- Carries four fingers and a thumb of an air-driven robotic hand. Indoors.
- Datum: x across from the middle, height above the deck; the plate's back face is the depth datum.
- Knuckles (x, height, lean toward the little finger): (-41, 112.5, -14°), (-12.5, 123.5, -2°), (14.5, 118.5, 7°), (36.5, 110, 15°). Their axes lie 14 behind the back face.
- Each finger is 9.8 wide from its knuckle point toward the little finger. It swings forward by 42° through the palm's plane.
- Finger brackets take M3 screws 17 to the little-finger side of the knuckle, 8 above and 7.5 below it, along the lean. Thumb brackets: (-55.5, 61.5) and (-40, 61.5).
- The wrist frame has a ledge 49 wide at height 34.5, with 3.2 mm holes at (±18, 39), (4, 46) and (14, 46).
- Pad posts, M2.5: (±13, 82.5), (0, 67).
- Each finger's muscle pulls 44 N down, 9.5 behind the back face and 2 to the little-finger side of the knuckle point. The thumb's pulls 44 N across toward the little finger, up to 26 in front of the back face, at height 48.5.
- Ten a year.

A finger that closes by 42° passes through the palm's own plane, so the plate can't run on in front of the knuckles. It ends in four prongs, one beside each finger, that rise 13 mm above the knuckle. Between them, valleys go 3 mm below the knuckle. Each prong leans with its finger, so the bracket screws stay in line with it.

I mill the plate from aluminium 6061-T6, 4 mm thick, and anodise it. The narrowest prong is 11.2 mm wide, of which a screw hole leaves 8 mm. A finger muscle's 44 N acts 11.5 mm from the plate's middle, which gives 506 N mm on a section modulus of 21 mm³, or 24 MPa. It also acts 12.8 mm to the side of that section's middle, which gives 563 N mm on 66 mm³ and adds 8.5 MPa. The thumb's muscle acts up to 24 mm from the plate's middle, which gives 1056 N mm on 50 mm³ at the inner thumb screw, or 21 MPa, and its low line adds 4 MPa. The highest stress is thus 32 MPa, and the alloy yields at about 276 MPa.

The foot is as wide as the frame's ledge and stands on it. The four holes there are tapped M3 in the plate, so no nuts are needed behind it, where the muscles run. Bracket and post holes are plain clearance holes.

CAD program (CadQuery, mm):

```python
"""Palm plate, drawn flat: x across from the middle, y up from the deck. z = 0 is its palm face; its back face, the datum for depth, is at z = 4."""

import math
import cadquery as cq

M2 = 2
M25 = 2.5
M3 = 3
CLEAR = {M2: 2.2, M25: 2.7, M3: 3.2}
BREAK = 0.3  # edge break
PLATE = 4  # thickness of this plate, and of the plates in a finger
SHEET = 1.2
DECK_HALF = 24.5
FRAME_TOP = 50
PALM_FOOT = 34.5
PALM_SCREWS = [(-18, 39), (18, 39)]
ARM_SCREWS = [(4, 46), (14, 46)]
PALM_WINDOW = (28, 11, 3)
PALM_LITTLE_SIDE = [(DECK_HALF, PALM_FOOT, 0), (31, 53, 10), (46, 85, 10), (50, 91, 5)]  # corners: x, height, radius
PALM_THUMB_SIDE = [(-35, 91.5, 10), (-38.5, 78, 3), (-58, 70, 2), (-60.5, 62, 2), (-59.5, 55.5, 2), (-31.5, 55.5, 3), (-DECK_HALF, PALM_FOOT, 0)]
PAD_POSTS = [(-13, 82.5), (13, 82.5), (0, 67)]
FINGERS = {  # x, height, fan
    "index": (-41, 112.5, -14),
    "middle": (-12.5, 123.5, -2),
    "ring": (14.5, 118.5, 7),
    "little": (36.5, 110, 15),
}
PRONG_SIDE = {"index": (25, -3), "middle": (24, -8), "ring": (21, -11), "little": (23, -12)}  # far edge and its foot
PRONG_TOP, VALLEY = 13, -3
FINGER_BOSS = 2.5
BRACKET_SCREW_U = 17
BRACKET_SCREW_W = (8, -7.5)
THUMB_AT = (-52, 46.5, -90)  # root pivot
THUMB_SCREW_U = 15
THUMB_SCREW_W = (3.5, -12)
SLEEVE_FLANGE = 0.5


def outline(points):
    """The closed polygon through points (x, y, r), its corners rounded to r; the first corner is sharp."""
    path = cq.Workplane("XY").moveTo(*points[0][:2])
    for before, (x, y, r), after in zip(points, points[1:], [*points[2:], points[0]]):
        if not r:
            path = path.lineTo(x, y)
            continue
        corner = cq.Vector(x, y)
        a, b = ((cq.Vector(*p[:2]) - corner).normalized() for p in (before, after))
        half = a.getAngle(b) / 2
        reach = r / math.tan(half)
        start, end = corner + a * reach, corner + b * reach
        middle = corner + (a + b).normalized() * (r / math.sin(half) - r)
        path = path.lineTo(start.x, start.y).threePointArc((middle.x, middle.y), (end.x, end.y))
    return path.close()


def far_side(boss):
    """Distance from a finger's knuckle point to the far face of its bracket's flange, toward the little finger."""
    return 2 * PLATE + SLEEVE_FLANGE + boss


def on_palm(f, u, w):
    """A point of a digit's prong, on the palm plate."""
    x, y, fan = f
    fan = math.radians(fan)
    return x + u * math.cos(fan) + w * math.sin(fan), y - u * math.sin(fan) + w * math.cos(fan)


def bracket_holes():
    fingers = [on_palm(f, BRACKET_SCREW_U, w) for f in FINGERS.values() for w in BRACKET_SCREW_W]
    return fingers + [on_palm(THUMB_AT, THUMB_SCREW_U, w) for w in THUMB_SCREW_W]


near, prongs = far_side(FINGER_BOSS) - SHEET, []
for name, f in reversed(FINGERS.items()):
    edge, foot = PRONG_SIDE[name]
    prongs += [(*on_palm(f, edge, foot), 2), (*on_palm(f, edge, PRONG_TOP), 3), (*on_palm(f, near, PRONG_TOP), 1), (*on_palm(f, near, VALLEY), 2)]
width, height, r = PALM_WINDOW
window = (
    cq.Workplane("XY", origin=(0, FRAME_TOP + height / 2, 0))
    .rect(width, height)
    .extrude(PLATE)
    .edges("|Z")
    .fillet(r)
)
palm = (
    outline(PALM_LITTLE_SIDE + prongs + PALM_THUMB_SIDE)
    .extrude(PLATE)
    .cut(window)
    .faces("|Z")
    .edges()
    .chamfer(BREAK)
    .faces(">Z")
    .workplane(origin=(0, 0, 0))
    .pushPoints(bracket_holes())
    .hole(CLEAR[M3])
    .pushPoints(PAD_POSTS)
    .hole(CLEAR[M25])
    .pushPoints(PALM_SCREWS + ARM_SCREWS)
    .hole(M3)
)

result = palm
```
